- Platform of a tray lift, moving at 500 mm/s; 300 a year.
- Datum: tray's middle line x 0, lift screw's axis y 0, top face z 0.
- Lift nut: at x 176.4, body 28, flange above the table, two M5 at y ±19. It is already on its screw when the table is fitted.
- Two brackets below: M6 at x 113.4 and -34.6, y ±70.
- Fixed plate: face at x 201.4, with carriages on rails 15 high at y ±70; the table's edge passes the rails.
- Tray runways: M4 from below at x ±146.4, y -194 and 126.
- Hook's rail: 446 long on x 0, middle y 4, M3 at 175 pitch.
- Hook's drive: M4 at x -73 and -23, y 198; its steady has M4 at x -57, y -197, and a lip against an edge at y -219.
- Sensor M8 x 1 at x -25, y -211.5; cable saddle M4 at x -143, y 162.
- Load: about 2.5 kg of trays and pallet.

Everything that mates lies on one plane, so a flat plate does the job: 6.35 aluminium, laser cut and tapped. The thickness gives the M3 and M4 screws enough thread without nuts, and the load of 25 N is small for it.

The outline, 344 by 446, follows the runways and the hook's rail. It stops 17 short of the fixed plate, and so clears the rails by 2. The front edge is the one that the steady's lip bears on.

The hole for the nut is 28.6 wide and open to the side. So the table slides in round the nut, under its flange, with the screw already in place; a closed hole would mean taking the screw out. Two M5 then go up through the table into the flange.

A window, 75 by 366, lies where nothing is fastened. It saves 75 x 366 x 6.35 x 2.7e-6 = 0.47 kg that the lift would have to accelerate.

Without screw holes the plate couldn't be fastened to nut, brackets or runways, nor carry the hook's drive, so it has 18 at the brief's places. Ten are clear: 6.6 for the brackets' four M6, 5.5 for the nut's two M5, 4.5 for the runways' four M4. Eight are drilled and tapped through: three M3 for the hook's rail, four M4 for drive, steady and saddle, and M8 x 1 for the sensor. The model shows these at their tap drills of 2.5, 3.3 and 7.

The model, in OpenSCAD:

```openscad
// Lift table, in the machine's coordinates: the brief's datum lies at x -243, y -687, z 850.
// Tapped holes are drawn at their tap drills.

$fn = 96;

T6 = 6.35;
SCREW_16_NUT = 28;
SCREW_16_AXIS = 25;
PALLET_X = -243;
LIFT_X = -41.6;
LIFT_Y = -687;
TABLE_Y = [-906, -460];
TABLE_Z = 850;

nut = [LIFT_X - SCREW_16_AXIS, LIFT_Y];
nut_d = SCREW_16_NUT + 0.6;

function inset(ends, by) = [ends[0] + by, ends[1] - by];

// A rectangle between the ends u in x and v in y, with rounded corners.
module rectangle(u, v, radius) {
    translate([u[0] + radius, v[0] + radius])
        offset(r = radius)
            square([u[1] - u[0] - 2 * radius, v[1] - v[0] - 2 * radius]);
}

// Round holes at places that are counted from the brief's datum.
module holes(d, places) {
    for (at = places)
        translate([PALLET_X + at[0], LIFT_Y + at[1]])
            circle(d = d);
}

translate([0, 0, TABLE_Z - T6])
    linear_extrude(height = T6)
        difference() {
            rectangle([PALLET_X - 160, LIFT_X - 17], TABLE_Y, 5);

            // Nut bore, open to the lift side
            translate(nut) {
                circle(d = nut_d);
                translate([0, -nut_d / 2])
                    square([SCREW_16_AXIS, nut_d]);
            }

            // Window
            rectangle([PALLET_X - 125, PALLET_X - 50], inset(TABLE_Y, 40), 15);

            // Clear holes: brackets M6, nut M5, runways M4
            holes(6.6, [for (x = [-34.6, 113.4], y = [-70, 70]) [x, y]]);
            holes(5.5, [for (y = [-19, 19]) [176.4, y]]);
            holes(4.5, [for (x = [-146.4, 146.4], y = [-194, 126]) [x, y]]);

            // Tapped holes: hook's rail M3; drive, steady and saddle M4; sensor M8 x 1
            holes(2.5, [for (k = [-1 : 1]) [0, 4 + 175 * k]]);
            holes(3.3, [[-73, 198], [-23, 198], [-57, -197], [-143, 162]]);
            holes(7, [[-25, -211.5]]);
        }
```
